At each end of its stroke, an air cylinder's piston needs a soft stop. The part sits on the end cover's flat face, z = 0. From there a round boss rises 2 mm: a neck of 16 mm diameter for the first 1.1 mm, then a 17 mm head. The barrel's bore around it is 25 mm. The piston, 24.6 mm across with a flat face, must come to rest at z = 3 and never strike the boss.

It must stop 12 kg at 200 mm/s, or 0.24 J. Air enters through the middle of the boss and must start the piston from rest at only 0.15 MPa. The part has to stay on by itself during assembly. Temperature runs from -20 to 70 °C. Two per cylinder makes 100,000 a year.

I make it a ring of TPU, 90 Shore A, 3 mm thick, so it stands 1 mm above the boss. That 1 mm is the braking distance. I estimate that it takes 0.3 J, still to be tested.

A 1 mm lip of 16 mm bore snaps into the boss's neck, stretching about 6% over the 17 mm head. The outside is 24 mm, leaving 0.5 mm to the bore all round, and steps in to 22 mm at the striking face.

A plain face could shut the air inside the 17.2 mm bore, so that it reached less than half of the piston. Four notches, 2 mm wide and 0.6 mm deep, let it out to the piston's rim as well.

At 100,000 a year it is injection moulded. The back is flat and every step opens the same way, so one mould half holds the whole shape, with no slides.

CAD program (CadQuery, mm):

```python
"""Bumper."""

import cadquery as cq

BOSS_D = 17
BOSS_NECK_D = 16
BUMPER_D, BUMPER_THICK = 24, 3
BUMPER_FACE_D, BUMPER_STEP = 22, 1
BUMPER_BORE, BUMPER_LIP = BOSS_D + 0.2, 1
NOTCHES, NOTCH_WIDTH, NOTCH_DEPTH = 4, 2, 0.6  # let the air reach the whole piston at rest


def outline(points):
    """A half section through (diameter, z) points, on the XZ plane."""
    return cq.Workplane("XZ").polyline([(d / 2, z) for d, z in points]).close()


section = [
    (BOSS_NECK_D, 0),
    (BUMPER_D, 0),
    (BUMPER_D, BUMPER_THICK - BUMPER_STEP),
    (BUMPER_FACE_D, BUMPER_THICK - BUMPER_STEP),
    (BUMPER_FACE_D, BUMPER_THICK),
    (BUMPER_BORE, BUMPER_THICK),
    (BUMPER_BORE, BUMPER_LIP),
    (BOSS_NECK_D, BUMPER_LIP),
]
bumper = outline(section).revolve(360, (0, 0, 0), (0, 1, 0))

notches = (
    cq.Workplane("XY")
    .workplane(offset=BUMPER_THICK)
    .polarArray(BUMPER_FACE_D / 2, 180 / NOTCHES, 360, NOTCHES)
    .rect(BUMPER_FACE_D / 2, NOTCH_WIDTH)
    .extrude(-NOTCH_DEPTH)
)

result = bumper.cut(notches)
```
